- A hinge pin for light sheet-metal doors. Three doors on each machine turn on two pins each, one at the top and one at the bottom.
- Stack from the outer face inward: fixed plate 3 mm, washer or gap 1.6 mm, door flange 2 mm. The holes in plate and flange are 5.7 mm, the washer's is 6.4 mm.
- Inside the door, the pin's axis is 6 mm from the front sheet and 7 mm from the side flange.
- Outside the fixed plate, a drawer front passes at 3 mm and may be set 2 mm closer. It lies above the top pin of one door and below the bottom pin of another.
- The heaviest door weighs 11 kg, with its centre 263 mm from the hinge and its pins 1,173 mm apart: 11 x 9.81 x 263 / 1,173 = 24 N sideways on each pin.
- Doors swing 113 degrees by hand and must come off for service.
- Indoors, metal dust.
- 360 a year.

With only 24 N on it, the pin is shaped by the room around it. The drawer front can come within 1 mm of the fixed plate, so the head is a disc only 0.8 mm thick. At 10 mm across it still can't pass the 5.7 mm hole.

The shank is 5.5 mm, which turns freely in the holes. On the 2 mm door flange it presses with 24 / (5.5 x 2) = 2 N/mm².

The pin goes in from outside and is kept by a 4 mm snap clip inside the door. With the clip off it draws out again and frees the door; beside the drawer front, the drawer must be open for this. Plate, washer and flange add up to 6.6 mm. The groove starts at 7.7 mm, and the 1.1 mm left over keeps the clip from pinching the door and makes room for a rubber ring on the bottom pins. Behind the groove, 2.2 mm of full shank backs the clip.

Without that ring, a groove at 7.2 mm would do for the clip. But its 0.6 mm of play, and the 0.1 mm that the 0.7 mm clip has in its 0.8 mm groove, would let a bottom pin sink until it hangs on its clip, which lies on the flange. Its head would then reach 0.6 + 0.1 + 0.8 = 1.5 mm below the plate, and a drawer front set to 1 mm would strike it by 0.5 mm.

So each bottom pin has an O-ring 5.5 x 1.5 of nitrile rubber between flange and clip. Its room is 1.1 + 0.1 = 1.2 mm, which squeezes it by 0.3 mm, and it holds the head up against the plate, 0.2 mm clear of the drawer front. A washer 0.2 mm thinner still leaves 0.1 mm of squeeze. At 8.5 mm across, the ring fits under the 9 mm clip. After service it must go back on with the clip: without it, the head would hang 1.2 + 0.8 = 2 mm below the plate, in the drawer front's way. A top pin needs no ring, for its head rests on the plate.

At 360 a year this is a quick job on a bar lathe: turned, grooved and parted off in one chucking. Free-cutting steel breaks its chips well, and zinc plating keeps off rust.

The part in CadQuery (millimetres):

```python
"""Door pivot."""

import cadquery as cq

PIVOT_D, PIVOT_HEAD, PIVOT_GRIP, PIVOT_CLIP = 5.5, (10, 0.8), 7.7, (4, 9, 0.7)  # the clip is DIN 6799: groove, outside, thickness

(head, high), (floor, _, clip) = PIVOT_HEAD, PIVOT_CLIP

groove = (
    cq.Workplane("XY", origin=(0, 0, -PIVOT_GRIP - clip - 0.1))
    .circle(head / 2)
    .circle(floor / 2)
    .extrude(clip + 0.1)
)

pivot = (  # a clip inside the door keeps it; under a bottom pin's clip, an O-ring 5.5 x 1.5 holds the head up
    cq.Workplane("XY", origin=(0, 0, -PIVOT_GRIP - 3))
    .circle(PIVOT_D / 2)
    .extrude(PIVOT_GRIP + 3)
    .union(cq.Workplane("XY").circle(head / 2).extrude(high))
    .faces("<Z or >Z")
    .edges()
    .chamfer(0.3)
    .cut(groove)
)

result = pivot
```
